- Catches coolant that drips from the hinge end of a band saw's bow, and leads it back into the chip tray. It swings with the saw's arm, from square to 45 degrees toward the back.
- Datum: the swivel axis at the chip tray's floor; x along the arm when square, y to the back, z up.
- The chip tray's floor ends at y 234, its end wall stands at x 477, and its rim is 57 high. Coolant must land inside at every angle.
- Drips fall as far out as x 495, between y -75 and 110.
- A steel hanger on the arm carries it. The hanger's foot is 48 wide (y -45 to 3), slopes down toward the axis at 31 degrees, and its underside lies at x 424, z 112 at the lower edge.
- With the bow upright, its motor plate comes as near as x 511.
- Load: a film of coolant. 1,200 a year.

What shapes this tray is the swing. At 45 degrees the arm's end hangs over the back of the saw, yet the coolant must still fall into the chip tray.

- **Mouth:** the low end is only 42 mm wide and lies at the front, from y -78 to -36. Swung to 45 degrees, its rear corner reaches (352 - 36) x 0.707 = 223 mm back, within the 234 of the floor. A mouth as wide as the high end would reach 328 and pour past it.
- **Plan:** the floor is 190 mm wide at the top, and a slanting side gathers the flow toward the mouth.
- **Length:** 180 mm of floor reaches out under the drips, and the bent-up edge stands at x 497, outside them. The outer bend comes to x 507.7, which leaves 3.3 mm to the upright bow's motor plate. A floor of 183 mm would leave only 0.7 mm, less than bending and welding can hold.
- **Edges:** all but the mouth are bent up, 20 mm high.

It is laser cut from 1.5 mm DC01 with four bends. The corners are welded tight and the hanger is welded on, so no screw hole can leak. Powder coat follows.

The part in FreeCAD (millimetres):

```python
"""Drip tray. Narrows to a spout at its low end; every other edge is bent up, and the corners are welded.

Drawn with its floor level. The origin is on the underside at the low edge, at x 352, y -33, z 67 from the brief's datum;
on the saw, x climbs outward from there at 31 degrees.
"""

import math

import FreeCAD as App
import Part
from FreeCAD import Vector

DRIP_L = 180
DRIP_Y = (-45, 145)
DRIP_H = 20
DRIP_T = 1.5
X = Vector(1, 0, 0)
Z = Vector(0, 0, 1)


def flange(a, b, t, length, wider=(0, 0), relief=(0, 0)):
    """Bends sheet up from its edge a to b at an inside radius of t. Past the bend the flange is wider at each end."""
    run = a.distanceToPoint(b)
    x0, x1 = relief[0], run - relief[1]
    profile = Part.makePolygon([Vector(x0, 0, 0), Vector(x1, 0, 0), Vector(x1, 0, t), Vector(x0, 0, t), Vector(x0, 0, 0)])
    bend = Part.Face(profile).revolve(Vector(0, 0, 2 * t), -X, 90)
    start, end = -wider[0], run + wider[1]
    wall = Part.makeBox(end - start, t, length, Vector(start, -2 * t, 2 * t))
    shape = bend.fuse(wall)
    shape.Placement = App.Placement(a, App.Rotation(Z, math.degrees(math.atan2(b.y - a.y, b.x - a.x))))
    return shape


t, (y0, y1) = DRIP_T, DRIP_Y
floor = [Vector(0, y0, 0), Vector(DRIP_L, y0, 0), Vector(DRIP_L, y1, 0), Vector(DRIP_L - 30, y1, 0), Vector(0, y0 + 42, 0)]
turns = [(b - a).getAngle(c - b) for a, b, c in zip(floor, floor[1:], floor[2:])]
wider = [0, *[t * math.tan(turn / 2) - 0.2 for turn in turns], 0]

part = Part.Face(Part.makePolygon(floor + floor[:1])).extrude(Vector(0, 0, t))
flanges = [
    flange(floor[k], floor[k + 1], t, DRIP_H - 2 * t, wider[k:k + 2], relief=(t * (k > 0), t * (k < 3)))
    for k in range(4)
]

result = part.multiFuse(flanges).removeSplitter()
Part.show(result)
```
